Between a robot's tool face and the back plate of its welding gun, 175 mm further out, this part carries the gun and gives its hose bundle something to wind round as the tool turns 200° either way. The tool face is 160 mm across, with a 63 mm centring bore 6 mm deep, six M10 threads on a 125 mm circle and two 10 mm dowel holes on the same circle, each midway between two threads; the back plate is 160 × 220 mm, 24 thick, with six 11 mm holes on a 192 mm circle, three at each short end and 40° apart; and the bundle, 38 mm thick, arrives in a clamp with two M6 screws 58 mm apart. The load is 583 N m of bending at the tool face at rest, up to 3,210 N m as the wrist's bend drive starts or stops the gun, and up to 1,470 N m of twist; 1,500 are needed a year.

A spool does both jobs: a round tube carries bending and twist well, and rims keep the bundle from slipping off. Sand-cast A356 gives that shape on one core, and a lathe faces both ends.

- The tube is 166 mm outside and 146 to 150 inside. Bending gives about 4 MPa at rest and 21 at the drive's peak, and twist 5 of shear, so the wall of 8 to 10 mm is ample.
- Rims of 216 mm leave 108 mm between them for the bundle. A milled flat takes its clamp.
- A 62.9 mm spigot centres the part in the tool face, and one dowel sets its angle.
- The M10 heads lie inside on an 18 mm floor. The open front lets a key reach them.
- The front rim has M10 threads right through, for about 21 mm of grip in soft aluminium.
- Two 10 mm dowels to the gun are reamed last, through the back plate, so they share the load without play.

The part in build123d (millimetres):

```python
"""Gun adapter. z runs from the robot out to the gun: the tool face is at z = 225, the back plate at z = 400."""

import itertools
import math
from typing import NamedTuple
from build123d import *

X, Y, Z = Vector(1, 0, 0), Vector(0, 1, 0), Vector(0, 0, 1)
CENTRE = ((0, 0),)
PITCH = {3: 0.5, 4: 0.7, 5: 0.8, 6: 1, 8: 1.25, 10: 1.5, 12: 1.75, 16: 2, 36: 2}  # ISO 261; M36 is fine
CLEARANCE = {3: 3.4, 4: 4.5, 5: 5.5, 6: 6.6, 8: 9, 10: 11, 12: 13.5, 16: 17.5}  # ISO 273
HEAD = {3: 5.5, 4: 7, 5: 8.5, 6: 10, 8: 13, 10: 16, 12: 18, 16: 24}  # ISO 4762
SPIGOT_PLAY = 0.14  # comes off the spigot's diameter, so that it slips into its bore
SQUEEZED = 0.8  # what is left of a seal's thickness
GASKET = 1
DRAFT = 1.5


class Holes(NamedTuple):
    """Drilled from the face against its z. kind: "clear", "tap" or "ream"."""

    face: Location
    spots: tuple
    d: float
    depth: float
    kind: str = "clear"
    through: bool = True


class Seat(NamedTuple):
    """A milled round, standing on its floor. Within the diameter inner there is no metal to cut."""

    face: Location
    d: float
    inner: float
    high: float
    lead: float = 0
    spots: tuple = CENTRE


class Pocket(NamedTuple):
    """A milled outline, standing on its floor."""

    face: Location
    corners: tuple
    high: float
    spots: tuple = CENTRE


class Bolts(NamedTuple):
    """Screws whose heads bear on the face, with the holes that they need."""

    face: Location
    spots: tuple
    m: int
    grip: float
    length: float

    @property
    def clear(self):
        return Holes(self.face, self.spots, CLEARANCE[self.m], self.grip)

    @property
    def tapped(self):
        return Holes(self.face * Pos(0, 0, -self.grip), self.spots, self.m, self.length - self.grip + 2 * PITCH[self.m], "tap", False)

    def tapped_through(self, wall):
        return self.tapped._replace(depth=wall, through=True)

    def sunk(self, depth):
        return Seat(self.face, HEAD[self.m] + 2, 0, depth, spots=self.spots)

    @property
    def places(self):
        return [self.face * Pos(*spot) for spot in self.spots]


class Dowels(NamedTuple):
    """Pins that are pressed into the piece under the face, and stand proud of it."""

    face: Location
    spots: tuple
    d: int
    length: int
    proud: float
    room: float = 1  # past each end, before the drill's point; with none, the pin is trapped between its two blind holes

    @property
    def under(self):
        return Holes(self.face, self.spots, self.d, self.length - self.proud + self.room, "ream", False)

    @property
    def over(self):
        return Holes(self.face * Rot(180, 0, 0), tuple((x, -y) for x, y in self.spots), self.d, self.proud + self.room, "ream", False)

    def through(self, wall):
        return Holes(self.face * Pos(0, 0, wall), self.spots, self.d, wall, "ream")


class Turned(NamedTuple):
    """Outside and inside of a round piece, as (diameter, z) from its low end."""

    outside: list
    inside: list = ()


def axis(frame, origin, z, x=None):
    """A place in the frame, with its z along the given way."""
    return frame * Location(Plane(origin, x_dir=x or (Y if abs(z.X) > 0.9 else X), z_dir=z))


def polar(radius, angle):
    return radius * math.cos(math.radians(angle)), radius * math.sin(math.radians(angle))


def at_angles(d, angles):
    return tuple(polar(d / 2, angle) for angle in angles)


def ring(count, d, start=0):
    return at_angles(d, [start + 360 * k / count for k in range(count)])


def grid(xs, ys):
    return tuple((x, y) for x in xs for y in ys)


def oblong(x0, x1, y0, y1, r=0):
    return (x0, y0, r), (x1, y0, r), (x1, y1, r), (x0, y1, r)


def within(place, *features):
    """The features as seen from the piece that stands at this place."""
    seen = []
    for feature in features:
        plane = Plane(place.inverse() * feature.face)
        origin, x, z = (tuple(round(v, 9) + 0.0 for v in vector) for vector in (plane.origin, plane.x_dir, plane.z_dir))
        seen.append(feature._replace(face=Location(Plane(origin, x_dir=x, z_dir=z))))
    return seen


SHOULDER_OUT, SHOULDER_UP = 285, 650
LOWER_ARM, ELBOW_OFFSET, FOREARM, FLANGE_OUT = 1150, 250, 1225, 225
LEAN, RISE = 30, 20
FLOOR = Location()
SHOULDER = Pos(SHOULDER_OUT, 0, SHOULDER_UP)
ARM = SHOULDER * Rot(0, -LEAN, 0)
ELBOW = ARM * Pos(0, 0, LOWER_ARM) * Rot(0, LEAN - RISE, 0)
FORE = ELBOW * Pos(0, 0, ELBOW_OFFSET)
WRIST = FORE * Pos(FOREARM, 0, 0)
HAND = WRIST * Rot(0, RISE, 0)
ROLL_LINE = axis(FORE, (0, 0, 0), X)  # z runs along the forearm
TWIST_LINE = axis(HAND, (0, 0, 0), X)  # z runs out through the flange
CLAMP_LOW = 33
CLAMP_HIGH = 81
CLAMP_SPOTS = grid([0], [-29, 29])
BRACKET_SHEET = 6.35
BEND_RADIUS = 1.5
FOOT_TOP = 32
BOX_FRONT = -352
BOX_WALL_INSIDE = BOX_FRONT - 20
LOOP_R, LOOP_ANGLE = 284, 138  # the hose bundle's loop round the robot's base: its radius, and the angle of its clamps
BASE_CLAMP_AT = Rot(0, 0, LOOP_ANGLE) * axis(FLOOR, (LOOP_R, 0, FOOT_TOP), Z, Y)
TUNNEL_CLAMP_AT = axis(FLOOR, (BOX_WALL_INSIDE, -58, 120), -X, Z)
DISC_UNDER = 294
DISC_TOP = 310
BRACKET_CORNER = (BEND_RADIUS + 1) * BRACKET_SHEET
TURRET_BRACKET_FOOT = 46
TURRET_BRACKET_AT = axis(FLOOR, (0, -280, DISC_TOP), Z, -Y)
TURRET_CLAMP_AT = [axis(TURRET_BRACKET_AT, (TURRET_BRACKET_FOOT + BRACKET_CORNER, along, 138), X, Y) for along in (-190, 15)]
ARM_PLATES = [(-352, (275, 375)), (-392, (660, 860))]  # face, and z of the two bosses
ARM_PLATE_AT = [axis(ARM, (0, face, 0), -Y) for face, _ in ARM_PLATES]
ARM_CLAMP_AT = [place * Pos(-28, along, BRACKET_SHEET) * Rot(0, 0, 90) for place, along in zip(ARM_PLATE_AT, (322, 800))]
GEAR_CASE_FRONT = 290
FOREARM_FLANGE = 316
FOREARM_BOLTS = Bolts(ROLL_LINE * Pos(0, 0, FOREARM_FLANGE), ring(12, 300, 15), 10, 26, 45)
WRIST_LUG = 122
DISC_FACE = -151
CHEEK_FACE = 111
GASKET_GAP = SQUEEZED * GASKET
DISC_AT, CHEEK_AT = axis(HAND, (0, DISC_FACE, 0), -Y), axis(HAND, (0, CHEEK_FACE, 0), Y)
BEND_COVER_AT, CHEEK_COVER_AT = (face * Pos(0, 0, GASKET_GAP) for face in (DISC_AT, CHEEK_AT))
CHEEK_SHEET = 15.88
FORK_CLAMP_AT = CHEEK_COVER_AT * Pos(112, 40, CHEEK_SHEET) * Rot(0, 0, -15)
TOOL_PILOT = 63
ROLL_RING_FRONT, ROLL_RING_EXIT, ROLL_LOOP_R = 670, -55, 122
ROLL_FIN_AT = axis(ROLL_LINE * Rot(0, 0, ROLL_RING_EXIT), (ROLL_LOOP_R, CLAMP_LOW, ROLL_RING_FRONT), -Y, Z) * Rot(0, DRAFT, 0)
RING_CLAMP_AT = ROLL_FIN_AT * Pos(24, 0, 0)
BAR_SHEET = 9.53
BAR_CLAMP_AT = axis(WRIST, (-290, WRIST_LUG + BAR_SHEET, 0), Y)
ELBOW_BRACKET_FACE = -402
ELBOW_CLAMP_AT = axis(ELBOW, (55, ELBOW_BRACKET_FACE, 195), -Y) * Rot(0, 0, 30)
LOOP_PLATE_AT = axis(ELBOW, (GEAR_CASE_FRONT, 0, 48), X)
LOOP_CLAMP_AT = [LOOP_PLATE_AT * Pos(side, 0, BRACKET_SHEET) * Rot(0, 0, 90) for side in (-183, ROLL_LOOP_R)]
GUN_BACK = 400
GUN_HALF = 80
ADAPTER = Turned(
    [(62, 220), (TOOL_PILOT - SPIGOT_PLAY, 220.5), (TOOL_PILOT - SPIGOT_PLAY, FLANGE_OUT), (160, FLANGE_OUT), (216, 240), (216, 250), (166, 262), (166, 370), (216, 382), (216, GUN_BACK)],
    [(40, 220), (40, 243), (146, 243), (150, GUN_BACK)],
)
ADAPTER_BOLTS = Bolts(TWIST_LINE * Pos(0, 0, 243), ring(6, 125), 10, 18, 30)
BACK_PLATE = (GUN_BACK, 424, -GUN_HALF, GUN_HALF, -110, 110)
BACK_PLATE_CIRCLE = 192
BACK_PLATE_BOLTS = Bolts(TWIST_LINE * Pos(0, 0, BACK_PLATE[1]), at_angles(BACK_PLATE_CIRCLE, (50, 90, 130, 230, 270, 310)), 10, 24, FOREARM_BOLTS.length)
BACK_PLATE_DOWELS = Dowels(TWIST_LINE * Pos(0, 0, GUN_BACK), ring(2, BACK_PLATE_CIRCLE, 70), 10, 24, 12)
SIDE_SHEET = 12.7
SIDE_PLATE_AT = [axis(HAND, (0, y, 0), -Y) for y in (-GUN_HALF, GUN_HALF + SIDE_SHEET)]
DISC_CLAMP_AT = Rot(0, 0, LOOP_ANGLE) * axis(FLOOR, (LOOP_R - 2, 0, DISC_UNDER), -Z, Y)
ADAPTER_FLAT_TURN = 10
ADAPTER_FLAT_AT = HAND * Rot(ADAPTER_FLAT_TURN, 0, 0) * axis(FLOOR, (316, -81, 0), -Y)
CLAMP_AT = [BASE_CLAMP_AT, DISC_CLAMP_AT, LOOP_CLAMP_AT[0], RING_CLAMP_AT, BAR_CLAMP_AT, FORK_CLAMP_AT, ADAPTER_FLAT_AT * Rot(0, 0, 65), TUNNEL_CLAMP_AT]
TWIN_CLAMP_AT = [*TURRET_CLAMP_AT, *ARM_CLAMP_AT, ELBOW_CLAMP_AT]
GUN_CLAMP_AT = SIDE_PLATE_AT[0] * Pos(468, -24, SIDE_SHEET) * Rot(0, 0, -40)
TALL_CLAMP_AT = [Pos(-135, 36, 348), LOOP_CLAMP_AT[1], GUN_CLAMP_AT]
CLAMP_HEIGHTS = {(CLAMP_LOW,): 66, (CLAMP_LOW, CLAMP_HIGH): 114, (CLAMP_HIGH,): 111}  # by the heights of their bores
CLAMP_BOLTS, TWIN_CLAMP_BOLTS, TALL_CLAMP_BOLTS = (
    [Bolts(place * Pos(0, 0, height), CLAMP_SPOTS, 6, height, length) for place in places]
    for places, height, length in zip((CLAMP_AT, TWIN_CLAMP_AT, TALL_CLAMP_AT), CLAMP_HEIGHTS.values(), (75, 120, 120))
)
SIDE_VIEW = axis(FLOOR, (0, 0, 0), -Y)


def outline(corners, place=FLOOR):
    """A sketch through corners (x, y) or (x, y, radius)."""
    points = [Vector(corner[0], corner[1]) for corner in corners]
    bends = []
    for k, (corner, point) in enumerate(zip(corners, points)):
        back, on = (points[k - 1] - point).normalized(), (points[(k + 1) % len(points)] - point).normalized()
        half, radius = math.radians(back.get_angle(on)) / 2, sum(corner[2:])
        if radius:
            leg, crown = radius / math.tan(half), radius / math.sin(half) - radius
            bends.append((point + back * leg, point + (back + on).normalized() * crown, point + on * leg))
        else:
            bends.append((point,))
    with BuildSketch(Plane(place)) as sketch:
        with BuildLine():
            for bend, following in zip(bends, bends[1:] + bends[:1]):
                if len(bend) > 1:
                    ThreePointArc(*bend)
                Line(bend[-1], following[0])
        make_face()
    return sketch.sketch


def prism(corners, low, high, place=FLOOR, mode=Mode.ADD):
    extrude(outline(corners, place * Pos(0, 0, low)), high - low, dir=Plane(place).z_dir, mode=mode)


def revolved(profile, place=FLOOR, mode=Mode.ADD):
    """A body of revolution about z, through (diameter, z) or (diameter, z, radius)."""
    section = outline([(point[0] / 2, *point[1:]) for point in profile], place * SIDE_VIEW)
    revolve(section, Axis(place.position, Plane(place).z_dir), mode=mode)


def lathe(piece):
    """A round piece with its bores; a diameter of 0 parts two blind ones."""
    bores = [list(run) for hollow, run in itertools.groupby(piece.inside, lambda point: point[0] > 0) if hollow]
    for profile in (piece.outside, *bores):
        revolved([(0, profile[0][1]), *profile, (0, profile[-1][1])], mode=Mode.ADD if profile is piece.outside else Mode.SUBTRACT)


def cutter(cut):
    """What one seat, pocket or hole takes away."""
    with BuildPart(mode=Mode.PRIVATE) as tool:
        if isinstance(cut, Pocket):
            prism(cut.corners, 0, cut.high)
        elif isinstance(cut, Seat):
            mouth = [(cut.d, cut.high - cut.lead), (cut.d + 2 * cut.lead, cut.high)] if cut.lead else [(cut.d, cut.high)]
            revolved([(cut.inner, 0), (cut.d, 0), *mouth, (cut.inner, cut.high)])
        elif cut.kind == "tap" and not cut.through:
            core, floor = round(cut.d - PITCH[cut.d] + 0.01, 1), -cut.depth - 2 * PITCH[cut.d]
            revolved([(0, floor - 0.3 * core), (core, floor), (core, -cut.depth), (cut.d, -cut.depth), (cut.d, 0), (0, 0)])
        else:
            floor = -cut.depth - cut.through
            revolved([(0, floor - 0.3 * cut.d * (not cut.through)), (cut.d, floor), (cut.d, 0), (0, 0)])
    return tool.part


def machine(cuts):
    """Takes the seats, pockets and holes out of the piece that is being built."""
    tools = []
    for cut in cuts:
        tool = cutter(cut)
        tools += [cut.face * Pos(*spot) * tool for spot in cut.spots]
    if tools:
        add(tools, mode=Mode.SUBTRACT)


FLANGE_FACE = Pos(0, 0, FLANGE_OUT)
ADAPTER_CUTS = [
    *within(TWIST_LINE, Pocket(ADAPTER_FLAT_AT, oblong(-44, 44, -32, 32, 10), 2), CLAMP_BOLTS[6].tapped_through(9), ADAPTER_BOLTS.clear, BACK_PLATE_BOLTS.tapped_through(27)),
    Holes(FLANGE_FACE * Rot(180, 0, 0), ring(1, 125, 90), 10, 9, "ream", False),
]
ADAPTER_REAMED = within(TWIST_LINE, BACK_PLATE_DOWELS.under)
profile = ADAPTER
cuts = ADAPTER_CUTS + ADAPTER_REAMED

with BuildPart() as piece:
    lathe(profile)
    machine(cuts)

result = piece.part
```
